A welding robot's wrist swings between two cheeks. On one side a reducer carries it; on the other this part must, and a drive shaft must pass through its middle.

Datum: the cheek's outer face, measured inward. The cheek has an 81 mm recess, 8 mm deep, then a 62 mm bore to 17 mm, with six M3 threads on a 72 mm circle in the recess. The wrist's face begins at 22 mm, and holds the outer ring of a 45 x 58 x 7 mm ball bearing from there. Behind that bearing the wrist has a 54 mm gear room.

The 8 mm shaft turns at up to 3,300 rpm in two 8 x 19 x 6 mm bearings. A bevel gear's shim seats against the inner one at 38 mm. Allow 600 N across the wrist's bearing. 160 a year.

One stepped piece joins cheek, wrist and shaft, so their axes depend on a single part. It is turned in two chuckings from 7075-T6, which is light for the end of an arm and strong enough for pressed bearing rings.

An 80 mm flange, 8 mm thick, fills the recess flush and takes the six screws. A body 0.04 mm under the cheek's 62 mm bore centres it. Next comes a 48 mm shoulder that touches only the bearing's inner ring, and a 45 mm journal with a light press fit. The bearing sits only 8.5 mm beyond the cheek, so 600 N bends the journal with just 5 N m.

The nose narrows to 28 mm inside the gear room and ends at 38 mm, where the shim needs it. The shaft's bearings sit in the two end faces, 32 mm apart between centres, which is the widest spread the length allows. Between them the bore is 16 mm.

The model, in CadQuery:

```python
"""Quill."""

import cadquery as cq

CLEAR = {3: 3.4, 4: 4.5, 5: 5.5, 6: 6.6, 8: 9, 10: 11, 12: 13.5, 16: 17.5}
FIT = 0.04
PRESS = 0.008  # interference of a bearing's ring: k5 on a shaft, N7 in a bore

# Wrist reducer: seat of the case's flange on z = 0, output toward +z
FLANGE = (80, 8)
NOSE = 62
CASE_BOLTS = (72, 6)  # bolt circle's diameter, and count
CASE_SCREW = 3

SIDE = 64
KNUCKLE_W = 42
BEND_BEARING = (45, 58, 7)
CROSS_BEARING = (8, 19, 6)
MITRE_BACK = 25
GEAR_SHIM = (8, 11, 1)  # picked to set the backlash of the mitre gears
QUILL_LENGTH = SIDE - MITRE_BACK - GEAR_SHIM[2]


def quill_profile():
    (flange, t), body, end = FLANGE, (NOSE - FIT) / 2, QUILL_LENGTH
    journal, seat, width, shoulder = (BEND_BEARING[0] + PRESS) / 2, (CROSS_BEARING[1] - PRESS) / 2, CROSS_BEARING[2], SIDE - KNUCKLE_W
    return [(seat + 0.4, 0), (flange / 2 - 0.5, 0), (flange / 2, 0.5), (flange / 2, t), (body, t), (body, shoulder - 2.5), (body - 0.5, shoulder - 2),
            (journal + 1.5, shoulder - 2),
            (journal + 1.5, shoulder), (journal, shoulder), (journal, shoulder + 7.5), (journal - 0.5, shoulder + 8), (14, shoulder + 8), (14, end),
            (seat + 0.4, end), (seat, end - 0.4), (seat, end - width), (seat - 1.5, end - width), (seat - 1.5, width), (seat, width), (seat, 0.4)]


profile = quill_profile()
piece = cq.Workplane("XZ").polyline(profile).close().revolve(360, (0, 0, 0), (0, 1, 0))

# The bolt circle has its holes astride the x axis
diameter, count = CASE_BOLTS
bolt_holes = (
    cq.Workplane("XY")
    .polarArray(diameter / 2, 180 / count, 360, count)
    .circle(CLEAR[CASE_SCREW] / 2)
    .extrude(FLANGE[1])
)

result = piece.cut(bolt_holes)
```
